Thirty times a year, a treadmill's right side beam needs a cover that people can step on and that hides the frame's side. The beam is a steel box 50.8 mm wide, 101.6 mm high and 1,985 mm long, its underside 100 mm above the floor; 38 mm high cross members end under it, 5 mm short of its outer face.

These pass through the cover into the beam, measured from its rear end on its centreline: M10 bolts of the handrail feet at 205, 285, 1,335 and 1,645 mm; cables through a 20 mm way at 1,605; M6 screws at 1,695 and 1,895, and in pairs 11 mm either side of the centreline at 30 and 65. Deck and rollers lift out past the beam's inner face, so nothing may overhang it. A floor tube runs 45 mm outside the beam. A foot load of 1,300 N can land anywhere.

The beam can carry the foot load if the cover lies flat on it, so the cover needs no stiffness of its own. An angle does the whole job: a 54 mm flange on top and a 137 mm flange down the outside, both 3.4 mm thick. I saw it from 6063-T6 profile to the beam's full 1,985 mm and powder coat it; at about 3.4 kg one person can place it.

The top flange stops 0.4 mm short of the beam's inner face, which leaves the way clear for the deck. The side flange stands 0.2 mm off the beam and hangs 32 mm below it, over most of the cross members' ends, leaving 68 mm to the floor. A 2 mm chamfer breaks the top outer edge where shoes and shins meet it.

All holes are in the top flange: four of 11 mm for M10, six of 6.6 mm for M6 and one of 20 mm for the cables. The handrail feet clamp the skirt, so it needs no fixings of its own.

CAD program (CadQuery, mm):

```python
"""Right skirt. It stays on the beam, under the handrail feet; deck, rollers and both belts lift out between it and the left skirt.

x counts outward from the treadmill's middle, y forward with the beam's rear end at -1035, and z up from the skirt's top face.
"""

import cadquery as cq

CLEAR = {3: 3.4, 4: 4.5, 5: 5.5, 6: 6.6, 8: 9, 10: 11}
BEAM_X = 537
BEAM_Y = (-1035, 950)
SKIRT_X = (512, 566)
SKIRT_T = 3.4
SKIRT_H = 137
LEDGE_SCREW_YS = (660, 860)
RAMP_SCREW_PITCH = 22
RAMP_SCREW_YS = (-1005, -970)
UPRIGHT_YS = (-790, 340)
HOOP_Y = 570
FOOT_SCREW_OFFSET = 40
FOOT_SCREW_YS = (UPRIGHT_YS[0] - FOOT_SCREW_OFFSET, UPRIGHT_YS[0] + FOOT_SCREW_OFFSET, UPRIGHT_YS[1] - FOOT_SCREW_OFFSET, HOOP_Y + FOOT_SCREW_OFFSET)


def span(pair):
    return pair[1] - pair[0]


def about(width, middle=0):
    return (middle - width / 2, middle + width / 2)


RAMP_NUTS = [(x, y) for x in about(RAMP_SCREW_PITCH) for y in RAMP_SCREW_YS]
BEAM_NUTS = RAMP_NUTS + [(0, y) for y in LEDGE_SCREW_YS]

inner, outer = SKIRT_X
skirt_section = [(inner, -SKIRT_T), (outer - SKIRT_T, -SKIRT_T), (outer - SKIRT_T, -SKIRT_H), (outer, -SKIRT_H), (outer, -2), (outer - 2, 0), (inner, 0)]

skirt = (
    cq.Workplane("XZ", origin=(0, BEAM_Y[1], 0))
    .polyline(skirt_section)
    .close()
    .extrude(span(BEAM_Y))
    .copyWorkplane(cq.Workplane("XY", origin=(BEAM_X, 0, 0)))
    .pushPoints([(0, y) for y in FOOT_SCREW_YS])
    .hole(CLEAR[10])
    .pushPoints(BEAM_NUTS)
    .hole(CLEAR[6])
    .pushPoints([(0, HOOP_Y)])
    .hole(20)
)

result = skirt
```
